- Covers the belt drive on one cheek of a robot's forearm fork. The same part serves the opposite cheek, whose holes match after half a turn about the forearm.
- Datum: the wrist axis on the forearm axis; y out of the cheek, z toward the elbow, mm.
- Cheek face at y 55, 106 wide, with a round end of radius 53 about the wrist axis.
- Seven M3 tapped holes: x ±46 at z 233, 102 and 0; x 0 at z -46.
- A pulley on the wrist axis, radius 25, ends at y 65. The motor's pulley, further up, ends at y 64.
- At z 242.4 the cover meets a collar of radius 77.5.
- The forearm turns, and the upper arm is 97 from its axis.
- Dry factory; 800 a year.

The running pulley ends at y 65, so the cover's flat face is at y 69. With a 2 mm wall, 2 mm of air remain. Above z 172 the face rises into a curve that reaches y 77.5 and meets the collar. Everything stays more than 18 mm from the upper arm as the forearm turns.

The outline follows the cheek 0.3 mm inside its edge, with the same round end, and the sides draw in slightly for the mould. I chose PC-ABS V0, injection moulded: one mould serves both cheeks, which doubles its output.

The M3 heads sit in 8.5 mm pockets, so nothing projects. At x 46 a closed pocket would leave about 2.5 mm of cover beside it, so the pockets open through the rim. The holes are 3.6 mm, to allow for shrinkage across seven screws.

The model, in OpenSCAD:

```openscad
// Fork cover. The origin is where the forearm axis meets the elbow axis: the brief's datum, the wrist axis, lies at z -510. The directions are the brief's.

$fn = 192;
eps = 0.1;

FOREARM = 510;
COVER_WALL = 2.5;
DRAFT = 1.2;  // degrees that the screw pockets and their bosses lean for the mould
LEAN = tan(DRAFT);
COVER_CLEAR = 3.6;
COLLAR_R = 77.5;
FORK_ROOT = -268;
FORK_X = 53;
FORK_Y = 55;
SIDE_FLAT = 69;
FLAT_TOP = -338;
FLAT_HALF = 38;
POCKET_D = 8.5;
POCKET_DEEP = 110;
BOSS_WALL = 1.8;

// Screw places: x, z and the direction in which the pocket opens, in degrees from x toward z
SIDE_PLACES = [[46, FORK_ROOT - 9, 0], [46, -408, 0], [46, -FOREARM, 0], [0, -FOREARM - 46, 270]];
// The places and their mirror images
SIDE_SPOTS = [
    for (p = SIDE_PLACES)
        for (s = p[0] == 0 ? [1] : [1, -1])
            [s * p[0], p[1], s > 0 ? p[2] : 180 - p[2]]
];

// A place on a face that looks toward +y; its x points out degrees from x toward z.
module spot(y, a, b, out = 0) {
    translate([a, y, b]) rotate([-90, 0, 0]) rotate(-out) children();
}

// A drafted slot, round about the origin and square at the far end of x.
module slot(r1, r2, h, length) {
    hull() {
        cylinder(r1 = r1, r2 = r2, h = h);
        translate([length - 1, 0, 0])
            rotate([90, 0, 90])
                linear_extrude(1)
                    polygon([[-r1, 0], [r1, 0], [r2, h], [-r2, h]]);
    }
}

// A drafted pocket from height z0 upward, open toward the spot's x.
module pocket(d, z0) {
    translate([0, 0, z0])
        slot(d / 2, d / 2 + POCKET_DEEP * LEAN, POCKET_DEEP, 40);
}

// The fork's outline seen along the wrist axis, drafted
module stadium(i) {
    spot(FORK_Y - 3, 0, -FOREARM, 90)
        slot(FORK_X - 0.2 - i, FORK_X - 1.2 - i, 33, FOREARM + FORK_ROOT + 20);
}

// A round column with a domed lower end
module crown(r) {
    top = FOREARM + FORK_ROOT + 30;
    translate([0, -4, -FOREARM])
        rotate_extrude()
            union() {
                intersection() {
                    circle(r);
                    translate([0, -r]) square([r, 2 * r]);
                }
                square([r, top]);
            }
}

module flat(i) {
    hull()
        for (z = [-700 + FLAT_HALF, FLAT_TOP - FLAT_HALF])
            spot(SIDE_FLAT - i, 0, z)
                cylinder(r1 = FLAT_HALF, r2 = FLAT_HALF + 60, h = 12);
}

// The cover's form, i inside its skin
module shape(i) {
    difference() {
        intersection() {
            stadium(i);
            crown(COLLAR_R + 4 - i);
        }
        flat(i);
    }
}

module region() {
    rotate([90, 0, 90])
        linear_extrude(240, center = true)
            polygon([
                [FORK_Y, -640],
                [FORK_Y, FORK_ROOT - 1.2],
                [FORK_Y + 80, FORK_ROOT + 0.8],
                [FORK_Y + 80, -640]
            ]);
}

module cover_inside() {
    difference() {
        shape(2);
        // bosses
        for (s = SIDE_SPOTS)
            spot(FORK_Y, s[0], s[1], s[2])
                pocket(POCKET_D + 2 * BOSS_WALL - 2 * eps * LEAN, -eps);
    }
}

module side_cover() {
    difference() {
        intersection() {
            shape(0);
            region();
        }
        // screw pockets and holes
        for (s = SIDE_SPOTS)
            spot(FORK_Y, s[0], s[1], s[2]) {
                pocket(POCKET_D, COVER_WALL);
                translate([0, 0, -eps])
                    cylinder(d = COVER_CLEAR, h = COVER_WALL + 1 + eps);
            }
        cover_inside();
    }
}

side_cover();
```
